We need the main housing of a hand-worked high-vacuum valve, 400 a year. Heights are from its bottom end, on the vertical axis.

- Two port tubes enter from opposite sides, axes at 20.5 and 57.2 mm. Each ends in a round foot, 31 mm across, that becomes part of the housing wall.
- A cap 39.2 mm across and 1.5 mm thick closes the bottom.
- A flange with a 42.8 mm socket, 1 mm deep, sits on the top end at 82 mm.
- A poppet 34.5 mm across comes down 16 mm and lands with its face at 41 mm. Its rubber ring, 3.53 mm thick on a 26.9 mm mean diameter, seals there, and its metal face stops there.

The poppet can land with 2.6 kN. Outside is air, inside is high vacuum, and the assembly is baked at 150 °C. Let as much gas through as the ring allows.

The landing face has to fit between two port openings, so I start there. Each opening is 31.1 mm for a 31 mm foot. That leaves 5.6 mm of height between them, and a 4 mm web fills most of it.

The web's bore is 22 mm, just inside the sealing ring, with a 3 mm chamfer below to ease the flow. If the poppet's inner land takes all 2.6 kN, the web bends as a ledge 8.2 mm long: 6 × 172 N mm per mm ÷ (4 mm)² gives about 65 MPa, well under yield.

The material is 304L, which welds cleanly and outgasses little. The body is turned from hollow bar to 42.7 mm outside and 39.4 mm inside, and the port holes are milled.

Welding the feet will pull the seat out of flat, so it is finished afterwards: 36 mm across and 0.2 mm deep, which stops 1.7 mm short of the wall and its weld bead.

CAD program (FreeCAD, mm):

```python
"""Body."""

import FreeCAD as App
import Part
from FreeCAD import Vector

BREAK = 0.3  # chamfer on thin ends, which clears the corner of their socket
WELD_FIT = 0.1  # play of welded sockets
SADDLE_D = 31
BODY_D, BODY_H = 42.7, 82
LOW_PORT, HIGH_PORT = 20.5, 57.2
BODY_BORE = 39.4
SEAT_H, SEAT_T, SEAT_BORE, SEAT_CONE = 41, 4, 22, 3
SEAT_D, SEAT_SKIM = 36, 0.2  # turned after welding, clear of the saddle's bead

# Half section as (radius, height)
profile = [
    (BODY_BORE / 2, 0),
    (BODY_D / 2 - BREAK, 0),
    (BODY_D / 2, BREAK),
    (BODY_D / 2, BODY_H - BREAK),
    (BODY_D / 2 - BREAK, BODY_H),
    (BODY_BORE / 2, BODY_H),
    (BODY_BORE / 2, SEAT_H + SEAT_SKIM),
    (SEAT_D / 2, SEAT_H + SEAT_SKIM),
    (SEAT_D / 2, SEAT_H),
    (SEAT_BORE / 2 + BREAK, SEAT_H),
    (SEAT_BORE / 2, SEAT_H - BREAK),
    (SEAT_BORE / 2, SEAT_H - SEAT_T + SEAT_CONE),
    (SEAT_BORE / 2 + SEAT_CONE, SEAT_H - SEAT_T),
    (BODY_BORE / 2, SEAT_H - SEAT_T),
]
points = [Vector(r, 0, z) for r, z in profile]
section = Part.Face(Part.makePolygon(points + points[:1]))
body = section.revolve(Vector(0, 0, 0), Vector(0, 0, 1), 360)

for height, way in ((HIGH_PORT, 1), (LOW_PORT, -1)):
    port = Part.makeCylinder((SADDLE_D + WELD_FIT) / 2, BODY_D, Vector(0, 0, height), Vector(way, 0, 0))
    body = body.cut(port)

result = body
Part.show(result)
```
